- This lengthwise wall of a wooden toy car carries two axles and the drive motor.
- Datum: middle of its top edge, on which a 2.5 mm deck lies.
- Axles: 2 mm steel, turning directly in the wall, at x ±36, 5 mm below the datum. The floor is 20 mm below it.
- Motor: shaft straight above the axle at x −36. The gears run freely at centres of 14.68 to 14.96 mm, and the car's weight closes the axle play. The face has a boss 6 mm across and 1.2 mm high, and two M2 threads 17 mm apart, level with the shaft. M2 × 5 screws may enter 3 mm.
- The motor can only come down from above.
- Deck openings over the wall: 24.2 mm long at x −36, 10.2 mm at x 36, both at least 2.7 mm wide. A 2 mm tapping screw enters 4.5 mm at x 0.
- Cross walls, 2.5 mm thick, fill the top 3 mm at x ±19.
- Load: 25 N from above. 30,000 a year.

The gear distance is the tight demand, so motor seat and axle hole belong in one piece and one cut. I laser it from 2.5 mm plywood.

An upright 24 mm wide rises 16 mm through the deck. Its slot is 7 mm wide and open at the top, and the motor's boss settles on the round bottom. That puts the shaft 14.9 mm above the axle hole. The holes are 2.2 mm for a 2 mm axle, so the loaded car runs at 14.8 mm. Two round 2.2 mm holes take the motor screws, which reach 2.5 mm into their threads.

The wall is 10 mm high, which puts the axles at mid-height and leaves 3.9 mm under each hole. Notches 3 mm deep take the cross walls.

The deck screw bites in a slot 1.4 mm wide and 5 mm deep. With 25 N above it, the 5 mm left sees 43 MPa (25 × 18/10.4), still to be tested.

CAD program (build123d, mm):

```python
"""Motor rail. One cut fixes the gears' centres: the motor's boss rests on the bottom of the upright's slot, and its screws pass through round holes."""

from math import hypot
from build123d import *

PLY = 2.5
SLOT_PLAY = 0.2  # of the cross walls in their notches
WHEELBASE = 72
RAIL_L = 104
RAIL_H = 10
RAIL_TAB = 10
CROSS_PITCH = 38
FOOT_R = 1.5  # lower corners
HALVING = 3  # depth of the notches for the cross walls
LEAD_IN = 0.3  # chamfer at the notches and the tab
AXLE_DROP = RAIL_H / 2  # from the deck's underside to the axles
AXLE_HOLE = 2.2
PILOT_W, PILOT_H = 1.4, 5  # a deck screw bites into this slot, as wide as its core so that it doesn't part the plies; it holds 30 N, and the car weighs 1 N
UPRIGHT_W, UPRIGHT_H, UPRIGHT_R, UPRIGHT_SLOT = 24, 16, 2, 7
SCREW_HOLE = 2.2
AXLE_D = 2
WHEEL_D = 30
MODULE = 0.5
GEAR_TEETH, PINION_TEETH = 50, 9
CENTRE_PLAY = (AXLE_HOLE - AXLE_D) / 2  # the car's weight takes it up in the axle holes
CENTRE_EASE = 0.05  # keeps the tips off the roots at the scatter of the cut
CENTRES = MODULE * (GEAR_TEETH + PINION_TEETH) / 2 + CENTRE_PLAY + CENTRE_EASE
BOSS_D = 6
MOTOR_PITCH = 17
AXLE_Z = WHEEL_D / 2
DECK_Z = AXLE_Z + AXLE_DROP
AXLE_X = (-WHEELBASE / 2, WHEELBASE / 2)  # driven, free
CROSS_X = (-CROSS_PITCH / 2, CROSS_PITCH / 2)
MOTOR_X = AXLE_X[0]
MOTOR_Z = AXLE_Z + CENTRES
HANG = Align.CENTER, Align.MAX
STAND = Align.CENTER, Align.MIN


def corners(sketch, *points):
    return [min(sketch.vertices(), key=lambda v: hypot(v.X - x, v.Y - y)) for x, y in points]


def rail_outline(tabs):
    """The wall without its upright; y = 0 is the edge that the deck lies on."""
    notch = PLY + SLOT_PLAY
    with BuildSketch() as rail:
        Rectangle(RAIL_L, RAIL_H, align=HANG)
        fillet(rail.vertices().group_by(Axis.Y)[0], FOOT_R)
        with Locations(*[(x, 0) for x in tabs]):
            Rectangle(RAIL_TAB, PLY, align=STAND)
        chamfer(rail.vertices().group_by(Axis.Y)[-1], LEAD_IN)
        with GridLocations(CROSS_PITCH, 0, 2, 1):
            Rectangle(notch, HALVING, align=HANG, mode=Mode.SUBTRACT)
        chamfer(corners(rail, *[(x + s * notch / 2, 0) for x in CROSS_X for s in (-1, 1)]), LEAD_IN)
        SlotOverall(2 * PILOT_H, PILOT_W, rotation=90, mode=Mode.SUBTRACT)
        with Locations(*[(x, -AXLE_DROP) for x in AXLE_X]):
            Circle(AXLE_HOLE / 2, mode=Mode.SUBTRACT)
    return rail.sketch


shared = rail_outline(AXLE_X[1:])
with BuildPart() as rail:
    with BuildSketch() as outline:
        add(shared)
        with Locations((MOTOR_X, 0)):
            Rectangle(UPRIGHT_W, UPRIGHT_H, align=STAND)
        fillet(outline.vertices().group_by(Axis.Y)[-1], UPRIGHT_R)
        with Locations((MOTOR_X, MOTOR_Z - DECK_Z)):
            with Locations((0, -BOSS_D / 2)):
                Circle(UPRIGHT_SLOT / 2, align=STAND, mode=Mode.SUBTRACT)
            with Locations((0, (UPRIGHT_SLOT - BOSS_D) / 2)):
                Rectangle(UPRIGHT_SLOT, UPRIGHT_H, align=STAND, mode=Mode.SUBTRACT)
            with GridLocations(MOTOR_PITCH, 0, 2, 1):
                Circle(SCREW_HOLE / 2, mode=Mode.SUBTRACT)
        fillet(corners(outline, *[(MOTOR_X + s * UPRIGHT_SLOT / 2, UPRIGHT_H) for s in (-1, 1)]), 2 * LEAD_IN)
    extrude(amount=PLY)

result = rail.part
```
